This piece joins a survey drone's removable left arm to its centre beam. Distances run outward along the arm from the root; angles run from straight down toward the tail.

- Beam: 20 mm bore from 17 to 32 mm, 14 mm cable way behind. An M3 set screw comes down from above at about 22 mm.
- Arm plug: 21.95 mm spigot from 37 to 56.3 mm, then a 27.2 mm flange with 15° notches at top and bottom. Its 2 mm pins stand at 43 mm, at 90° and 255°, out to radius 12.05.
- Collar: M29 × 1.5 from 49 mm outward, 29.3 mm bore inboard of that. It must not creep loose or let rain in.
- Connector insert: 16 × 12 mm, front face at 36.5 mm, keyed at 90°.

Load at the beam face: 14 N m bending, 8.3 N m torsion. No rotational play. 400 a year.

Everything shares one axis, so I turn it from 7075 bar and then mill the prongs. The keyways are slotted from the open end with a single-point tool, which lifts out in the last 2 mm, beyond the pins. An end mill would leave their outer corners round, and the pins' ends would jam there.

The 19.94 mm shank leaves a thin glue gap in the beam. A drilled dimple takes the set screw's tip and clocks the piece. With the 16.1 mm insert bore inside, the shank has 447 mm³ of section: 14 N m gives 31 MPa.

Torsion goes through two prongs, 8 mm wide at the root and 3 mm tall, with 15° flanks that wedge into the flange. Each carries about 340 N, or roughly 50 MPa on its flank, which is why I want the harder alloy.

Keyways 2.1 mm wide guide the pins but carry no working torque. They leave 0.8 mm of wall under the 26 mm outside.

Behind the thread, a groove holds a 2 mm O-ring. The collar's bore squeezes it 17%, which both seals and brakes. A cross hole at 34.3 mm takes the pin that keys the insert.

CAD program (build123d, mm):

```python
"""Antenna arm socket."""

import math
from build123d import *

ROOT_Z = 145.5  # where the two arm axes meet
DIHEDRAL = 5.5  # the cross tubes rise outward
PITCH = 5  # the fuselage stands nose up, so that the pod is level in cruise
PIN_SEAT = 1.98
PLATE_T = 1.5
FLOOR_Z = -11
CORE_H = 30
BEAM_Z = FLOOR_Z + PLATE_T
DECK_Z = BEAM_Z + CORE_H
BEAM_END = 32
BEAM_BORE = 20
BEAM_SEAT = 17
BEAM_WAY = 14
GRUB_X = 21
THREAD_D = 29
THREAD_FROM = 49
THREAD_TO = 56
SOCKET_D = 26
SPIGOT_D = 22
SPIGOT_FROM = 37
PRONG_D = 26.8
PRONG_W = 8
PRONG_H = 3
PRONG_TAPER = 15
PRONG_TOP = THREAD_TO + PRONG_H
SHANK_D, SOCKET_SEAT = BEAM_BORE - 0.06, SPIGOT_FROM - 0.5
SEAL_GROOVE = 2.65
SEAL_RIB = 28
INSERT_D = 16
INSERT_L = 12
KEY_AT = 90
CODE_AT = {1: 255, -1: 225}
DOWEL_L = 4
INDEX_L = 6
INDEX_Z = 34.3
KEYWAY_W, KEYWAY_FROM, KEYWAY_TO = 2.1, 40, 12.2
DOWEL_SUNK = 0.1
SIDES = (1, -1)
HULL = Pos(0, 0, ROOT_Z) * Rot(-PITCH, 0, 0)
TUBES = [Pos(0, 0, ROOT_Z) * Rot(0, 0, turn) * Rot(0, 90 - DIHEDRAL, 0) for turn in (0, 180)]  # z runs outward, x down
ARMS = [tube * Rot(0, 0, -side * PITCH) for tube, side in zip(TUBES, SIDES)]
ROOTS = [HULL.inverse() * arm for arm in ARMS]


def sin(angle):
    return math.sin(math.radians(angle))


def tan(angle):
    return math.tan(math.radians(angle))


def radial(angle, z, radius):
    """A place on a round piece, whose z points in toward the axis."""
    return Rot(0, 0, angle) * Pos(radius, 0, z) * Rot(0, -90, 0)


def outline(*corners):
    """A polygon; a third number rounds that corner."""
    with BuildSketch() as sketch:
        Polygon(*[corner[:2] for corner in corners], align=None)
        for x, y, *radius in corners:
            if radius:
                fillet(sketch.vertices().sort_by_distance((x, y, 0))[0], radius[0])
    return sketch.sketch


def both_sides(*corners):
    """An outline that is symmetric about the y axis, from its +x half."""
    return outline(*corners, *[(-corner[0], *corner[1:]) for corner in reversed(corners)])


def turned(*profile):
    """A solid of revolution about z, from (diameter, z) points."""
    with BuildPart() as piece:
        revolve(Plane.XZ * outline(*[(d / 2, *rest) for d, *rest in profile]), Axis.Z)
    return piece.part


def pin_seat(length=DOWEL_L):
    """The reamed hole for a pin that stands on z = 0."""
    return turned((0, -1), (PIN_SEAT, -1), (PIN_SEAT, length + 0.5), (0, length + 0.5))


GRUB_Y, GRUB_TOP = -GRUB_X * tan(DIHEDRAL) * sin(PITCH), DECK_Z - 1.7  # the set screw that clocks the socket
GRUB = (ROOTS[0].inverse() * Pos(GRUB_X, GRUB_Y, GRUB_TOP)).position
DIMPLE_D, DIMPLE_DEEP = 3.2, 7.73  # from the screw's head; its tip seats in the drill's cone


def socket_profile():
    """Outside from the beam outward, then the bore back again."""
    groove = THREAD_FROM - SEAL_GROOVE
    return [(SHANK_D - 1, BEAM_SEAT + 0.5), (SHANK_D, BEAM_SEAT + 1), (SHANK_D, BEAM_END), (SOCKET_D, BEAM_END), (SOCKET_D, groove - 3), (SEAL_RIB, groove - 2), (SEAL_RIB, groove),
            (SOCKET_D, groove), (SOCKET_D, THREAD_FROM), (THREAD_D, THREAD_FROM), (THREAD_D, THREAD_TO - (THREAD_D - PRONG_D) / 2), (PRONG_D, THREAD_TO), (PRONG_D, PRONG_TOP),
            (SPIGOT_D + 0.6, PRONG_TOP), (SPIGOT_D, PRONG_TOP - 0.3), (SPIGOT_D, SOCKET_SEAT), (INSERT_D + 0.1, SOCKET_SEAT), (INSERT_D + 0.1, SOCKET_SEAT - INSERT_L), (BEAM_WAY, SOCKET_SEAT - INSERT_L), (BEAM_WAY, BEAM_SEAT + 0.5)]


def wedge(low, high, *radius):
    """A prong seen along x; the plug's notches have the same flanks."""
    return both_sides(*[(PRONG_W / 2 - (z - THREAD_TO) * tan(PRONG_TAPER), z, *radius) for z in (low, high)])


INDEX_PIN = radial(KEY_AT, INDEX_Z, SOCKET_D / 2 - DOWEL_SUNK)
side = 1

dimple = turned((0, 0), (DIMPLE_D, 0), (DIMPLE_D, -DIMPLE_DEEP), (0, -DIMPLE_DEEP - 0.3 * DIMPLE_D))
with BuildPart() as socket:
    add(turned(*socket_profile()))
    with BuildSketch(Plane.YZ):
        add(both_sides((THREAD_D, THREAD_TO), (THREAD_D, PRONG_TOP)))
        add(wedge(THREAD_TO, PRONG_TOP), mode=Mode.SUBTRACT)
    extrude(amount=THREAD_D, both=True, mode=Mode.SUBTRACT)
    with Locations(*[Rot(0, 0, angle) * Pos(0, 0, KEYWAY_FROM) for angle in (KEY_AT, CODE_AT[side])]):
        Box(KEYWAY_TO, KEYWAY_W, PRONG_TOP - KEYWAY_FROM, align=(Align.MIN, Align.CENTER, Align.MIN), mode=Mode.SUBTRACT)
    with Locations(Pos(GRUB.X, 0, GRUB.Z) * Rot(0, DIHEDRAL - 90, 0)):
        add(dimple, mode=Mode.SUBTRACT)
    with Locations(INDEX_PIN):
        add(pin_seat(INDEX_L), mode=Mode.SUBTRACT)

result = socket.part
```
